This upright plate carries the film reels of a microplate sealer. From the supply hub's axis, x runs towards the take-up spool and z up, in mm.

In front:
- hub spindle, tapped M6, at (0, 0), for rolls up to 150 across
- slide, 76 x 14, at (0, -83), the plate's only support, with holes for M4 screws at x = ±32; its 8 mm guide pins at x = ±20 and a 9.4 mm spring at x = 0 pass through
- M6 idler pin at (119.5, -63.5)
- sensor, M3 holes at (119.5, -28) and (119.5, -40)

Behind:
- brake bridge, flat on the plate, M3 holes at (±27.5, -8); its 6 mm pins at (±22.4, 0) and 7.6 mm spring at (0, -17) pass through
- take-up motor behind a 31.5 mm block, M3 threads at x = 99.1 and 125.9, z = 4.25 and 19.75; its 12 mm shaft at (112.5, 19) has a 25 mm collar 2 in front of the plate; the sensor's lead runs through a 5.2 mm hole in the block at (95.5, -7)

A 50 N push, any direction, acts 102 in front on the hub's axis. 80 yearly.

One flat plate keeps the axes of hub, idler and spool parallel. I laser-cut it from 6 mm 6061 aluminium, 186.5 x 147 mm, then drill, tap and anodise it.

The slide is fixed by two M4 screws in the plate. Only the slide guides on the pins, so their holes here are 8.5 mm and cannot bind. The spring passes through a 10.5 mm hole.

The hub's push bends the plate most just above the slide: 50 N x √(105² + 76²) = 6.5 N m. If only the 76 mm over the slide carried it, 6500 / (76 x 6²/6) = 14 MPa.

Heads are countersunk where something sits close. The hub's M6 screw is flush at the rear, because the brake bridge lies there. The motor's four M3 screws are flush at the front, where the shaft's collar turns 2 mm away.

The brake's pins and spring pass through clearance holes. A countersunk 5.2 mm hole lets the sensor's lead through to the rear.

The model, in build123d:

```python
"""Reel plate."""

from build123d import *

UP = (0, 0, 1)
FRONT = (0, 1, 0)
REAR = (0, -1, 0)
RIGHT = (1, 0, 0)
LEFT = (-1, 0, 0)
BELOW = (Align.CENTER, Align.CENTER, Align.MAX)
CUT = Mode.SUBTRACT


def grid(us, vs):
    return [(u, v) for u in us for v in vs]


def pair(half, middle=0):
    return middle - half, middle + half


PITCH = {2.5: 0.45, 3: 0.5, 3.5: 0.6, 4: 0.7, 5: 0.8, 6: 1, 8: 1.25, 10: 1.5, 16: 1.5, 20: 1.5}
CLEAR = {2.5: 2.9, 3: 3.4, 3.5: 3.9, 4: 4.5, 5: 5.5, 6: 6.6}
SINK = {3: 6.3, 3.5: 8.2, 4: 9.4, 5: 10.4, 6: 12.6}  # ISO 15065
SENSOR_HOLES = pair(6, -5)
CAM_X = -80
GEAR_HOLES = grid(pair(13.4), (0.75, -14.75)) + grid([0], (-22.5, 8.5))
WINDER_MOTOR_HOLES = GEAR_HOLES[:4]
LIFT_SENSOR = (CAM_X, -8)
REEL_X, REEL_Z, REEL_T, REEL_R = (-45, 141.5), (-92, 55), 6, 10
BRIDGE_PINS = grid(pair(22.4), [0])
BRIDGE_HOLES = grid(pair(27.5), [-8])
BRAKE_Z = -17
ALIGN_Z = -83
ALIGN_PINS = pair(20)
SLIDE_HOLES = pair(32)
ALIGN_WAY = 10.5
WINDER = (112.5, 19)
WINDER_BOX = (49, 101.5, 56)
WINDER_BOX_Z = 12
IDLER, SPARE, CABLE_SLOT = (119.5, -63.5), (109.7, -63.5), (7.5, 9)
IDLER_D = 16
FEED_SENSOR = IDLER[0], IDLER[1] + IDLER_D / 2 + 16.5
CABLE_WAY = WINDER[0] - WINDER_BOX[0] / 2 + CABLE_SLOT[0], WINDER_BOX_Z - WINDER_BOX[2] / 2 + CABLE_SLOT[1]


def at(point, way=UP, x=None):
    """A place whose z points along way."""
    return Plane(point, x_dir=x or (FRONT if way in (LEFT, RIGHT) else RIGHT), z_dir=way).location


def on_y(y, points, about=(0, 0)):
    return [(x + about[0], y, z + about[1]) for x, z in points]


def block(xs, ys, zs, mode=Mode.ADD):
    with Locations((min(xs), min(ys), min(zs))):
        Box(abs(xs[1] - xs[0]), abs(ys[1] - ys[0]), abs(zs[1] - zs[0]), align=Align.MIN, mode=mode)


def drill(points, way, d, depth, sink=0):
    """Holes into a face that looks along way."""
    with Locations(*[at(p, way) for p in points]):
        Cylinder(d / 2, depth, align=BELOW, mode=CUT)
        if sink:
            Cone(d / 2, sink / 2, (sink - d) / 2, align=BELOW, mode=CUT)


def countersink(points, way, m, depth):
    """In thin sheet the hole is wider, so that a land is left."""
    drill(points, way, max(CLEAR[m], round(SINK[m] - 1.4 * depth, 1)), depth, SINK[m])


LIFT_SEATS, FEED_SEATS = [[(x, middle - u) for u in SENSOR_HOLES] for x, middle in (LIFT_SENSOR, FEED_SENSOR)]

with BuildPart() as plate:
    block(REEL_X, (0, REEL_T), REEL_Z)
    fillet(plate.edges().filter_by(Axis.Y), REEL_R)
    for points, d in (([IDLER], CLEAR[6]), ([(0, ALIGN_Z)], ALIGN_WAY), ([SPARE], 5.2), ([WINDER], 13),
                      ([(0, BRAKE_Z)] + grid(ALIGN_PINS, [ALIGN_Z]), 8.5), (BRIDGE_PINS, 6.4), (BRIDGE_HOLES, 3), (grid(SLIDE_HOLES, [ALIGN_Z]), 4)):
        drill(on_y(0, points), REAR, d, REEL_T)
    for d, depth in ((3, 3.75), (3 - PITCH[3], 4.5)):
        drill(on_y(REEL_T, FEED_SEATS), FRONT, d, depth)
    drill(on_y(REEL_T, [CABLE_WAY]), FRONT, 5.2, REEL_T, 8)
    countersink([(0, 0, 0)], REAR, 6, REEL_T)
    countersink(on_y(REEL_T, WINDER_MOTOR_HOLES, WINDER), FRONT, 3, REEL_T)

result = plate.part
```
